Please design the output shaft of a small conveyor gearmotor. Distances run from the mounting face, positive toward the load.

- Pulley: 18 mm bore, 6 x 6 x 25 key; the shaft ends at +42.
- Ball bearings: 20 x 37 x 9 with its rear face at -11; 10 x 22 x 6 with its front face at -37.
- Gear wheel, pushed on from the rear: 16 mm bore, hub from -26 to -14, slotted for a 5 x 5 x 10 key. A 25 mm recess in its front runs on to -12.
- Lip seal for a 20 mm shaft, from -1.5 to +3.5. The shaft's tip enters it from inside.

Belt pull is 400 N at +32, thrust 150 N inward, and the teeth push with 190 N at -19. Torque is 3.6 N m, 4.5 at starting, at up to 300 rpm. We need 12,000 a year.

Bending decides the section. The front bearing reacts with up to 980 N, and at the front of the wheel's keyway the moment is about 13 N m. Counting only the 13 mm round left beside that 3 mm deep slot, the stress is 13,000 / 216 = 60 MPa. Plain C45 carries that easily, so I turn the shaft from bar and grind the seats. The seal's track is induction-hardened against wear.

One collar, 24 mm across and 3 mm long, stops both the wheel and the front bearing. It fits the wheel's 25 mm recess and touches only the bearing's inner ring. Behind the wheel seat the shaft drops to 15.5 mm, so the wheel slides freely until its last 12 mm, where 0.03 mm of interference grips. A cone from +6 to +8 spreads the seal's lip as the shaft enters. The pulley's keyway is 3.5 mm deep and open at the tip. Both keyways lie on one side, so one milling set-up cuts them.

CAD program (CadQuery, mm):

```python
"""Output shaft."""

import math
import cadquery as cq

SHAFT_TIP = 42
LEAD_IN = 0.5
B6904 = (20, 37, 9)
B6900 = (10, 22, 6)
K5 = 0.005  # journals are ground k5
OUTPUT_KEY = (5, 10, 3, 2.3)
PRESS = 0.03  # interference of the wheel's seat
SECOND_BACK = -26
SECOND_BORE = 16
FRONT_BEARINGS = -11  # rear face of the front bearing
REAR_BEARINGS = -37  # front face of the rear bearing
CENTRE_D = 2.5  # centre holes, 60 degrees
OUTPUT_SHOULDER_D = 12.5
SHAFT_D, SHAFT_L = 18, 34
SHAFT_PLAY = 0.01  # the middle of 18 h7
KEYWAY_W, KEYWAY_DEPTH, KEYWAY_L = 6, 3.5, 25  # for a parallel key 6 x 6 x 25
OUTPUT_COLLAR_D, OUTPUT_COLLAR_T, OUTPUT_WAIST_D = 24, 3, 15.5
HUB_FRONT = FRONT_BEARINGS - OUTPUT_COLLAR_T
OUTPUT_KEY_AT = HUB_FRONT - 1 - OUTPUT_KEY[1] / 2


def slope(length, degrees):
    return length * math.tan(math.radians(degrees))


def half_section(points):
    """Half the section of a round piece, from (diameter, z) corners."""
    return cq.Workplane("XZ").polyline([(d / 2, z) for d, z in points]).close()


def step_up(d, z, lead=LEAD_IN):
    """A diameter that starts at z with a chamfer."""
    return [(d - 2 * lead, z), (d, z + lead)]


def step_down(d, z, lead=LEAD_IN):
    """A diameter that ends at z with a chamfer."""
    return [(d, z - lead), (d - 2 * lead, z)]


OUTPUT_OUTLINE = [
    *step_up(B6900[0] + K5, REAR_BEARINGS - B6900[2]), (B6900[0] + K5, REAR_BEARINGS),
    (OUTPUT_SHOULDER_D, REAR_BEARINGS), (OUTPUT_SHOULDER_D, REAR_BEARINGS + 0.5),
    *step_up(OUTPUT_WAIST_D, REAR_BEARINGS + 0.5), (OUTPUT_WAIST_D, SECOND_BACK - LEAD_IN),
    (SECOND_BORE + PRESS, SECOND_BACK), (SECOND_BORE + PRESS, HUB_FRONT),
    (OUTPUT_COLLAR_D, HUB_FRONT), (OUTPUT_COLLAR_D, FRONT_BEARINGS),
    (B6904[0] + K5, FRONT_BEARINGS), (B6904[0] + K5, SHAFT_TIP - SHAFT_L - 2),
    (SHAFT_D - SHAFT_PLAY, SHAFT_TIP - SHAFT_L), *step_down(SHAFT_D - SHAFT_PLAY, SHAFT_TIP),
]
CENTRE_DEPTH = slope(CENTRE_D / 2, 60)


def between_centres(outline):
    rear, front = outline[0][1], outline[-1][1]
    return half_section([(0, rear + CENTRE_DEPTH), (CENTRE_D, rear), *outline, (CENTRE_D, front), (0, front - CENTRE_DEPTH)])


def key_seat(d, depth, z, width, length):
    """A keyway's floor, on the side of +x."""
    return cq.Workplane("YZ", origin=(d / 2 - depth, 0, z)).slot2D(length, width, 90)


width, length, depth, _ = OUTPUT_KEY
result = (
    between_centres(OUTPUT_OUTLINE)
    .revolve(360, (0, 0, 0), (0, 1, 0))
    .cut(key_seat(SECOND_BORE, depth, OUTPUT_KEY_AT, width, length).extrude(width))
    .cut(key_seat(SHAFT_D, KEYWAY_DEPTH, SHAFT_TIP, KEYWAY_W, 2 * KEYWAY_L).extrude(KEYWAY_W))
)
```
